What it does: carries one phase, 16 A, from a socket's sprung sleeve to a cable core in a rewireable plug. 600,000 a year.

- Datum: the floor of the plug's well, + toward the socket.
- Socket sleeve: takes a 5 mm round pin, 36 mm long from the floor, and must find its way in.
- Housing: guides the 5 mm shank from 0 to −10.5; a shoulder must stop there. Behind it 11.35 mm is free, up to a plate that backs the pin and lets the core through.
- Neighbouring terminals are 15.2 mm away, centre to centre. Keep at least 5.5 mm between bare metal.
- Core: fine-stranded, 1 to 2.5 mm², enters along the axis from behind.
- Clamping: an M3.5 x 7 flat-point screw, 0.6 pitch, radial, at −17.7, tightened to 0.8 N·m.

Turned from free-cutting brass bar, the pin is one solid piece from sleeve to core, with no joint to heat up. The 5 mm shank carries 16 / 19.6 = 0.8 A/mm². Its tip is rounded at 2.2 mm radius, almost a hemisphere, to find the sleeve.

Behind the shoulder the head is 9 mm across, which leaves 15.2 − 9 = 6.2 mm to the next one. It has a concentric bore of 4.2 mm, 9 mm deep. That is wider than the screw, so the cross thread runs right through one wall and the flat tip can press the core onto the opposite side.

The wall there is at least 2.4 mm, four pitches. At 0.8 N·m the screw pushes with about 0.8 / (0.2 × 0.0035) = 1,140 N. Over some 20 mm² of thread that is near 60 MPa, which brass carries. Cross-drilling and tapping follow in a jig.

CAD program (FreeCAD, mm):

```python
"""Phase pin, along X with its tip toward +X. The well's floor, the brief's datum, is at x = 3."""

import FreeCAD as App
import Part
from FreeCAD import Vector
from math import cos, radians, sin, tan

FLOOR = 3
PHASE_D = 5
PHASE_LENGTH = 36
TIP_R = 2.2
TERMINAL_D, TERMINAL_END, EDGE, SLEEVE_END = 9, -18.7, 0.3, -7.5
BORE_D, BORE_DEPTH = 4.2, 9  # wider than the screw, whose tip so reaches the bore's floor
SCREW_D = 3.5
SCREW_X = -14.7

diameter = PHASE_D
length = PHASE_LENGTH
shoulder = SLEEVE_END

tip, head = FLOOR + length, TERMINAL_D / 2
bottom, bore = TERMINAL_END + BORE_DEPTH, BORE_D / 2

# Half section below the axis, which keeps the seam clear of the screw hole
corners = [
    (tip - TIP_R, diameter / 2), (shoulder, diameter / 2),
    (shoulder, head - EDGE), (shoulder - EDGE, head), (TERMINAL_END + EDGE, head), (TERMINAL_END, head - EDGE),
    (TERMINAL_END, bore + EDGE), (TERMINAL_END + EDGE, bore), (bottom, bore),
    (bottom + bore / tan(radians(70)), 0), (tip, 0), (tip, diameter / 2 - TIP_R),
]
points = [Vector(x, 0, -r) for x, r in corners]
middle = Vector(tip - TIP_R + TIP_R * cos(radians(45)), 0,
                -(diameter / 2 - TIP_R + TIP_R * sin(radians(45))))
rounding = Part.Arc(points[-1], middle, points[0]).toShape()
profile = Part.Face(Part.Wire(Part.makePolygon(points).Edges + [rounding]))
contact = profile.revolve(Vector(0, 0, 0), Vector(1, 0, 0), 360)

screw = Part.makeCylinder(SCREW_D / 2, TERMINAL_D, Vector(SCREW_X, 0, 0))
contact = contact.cut(screw)

result = contact
Part.show(result)
```
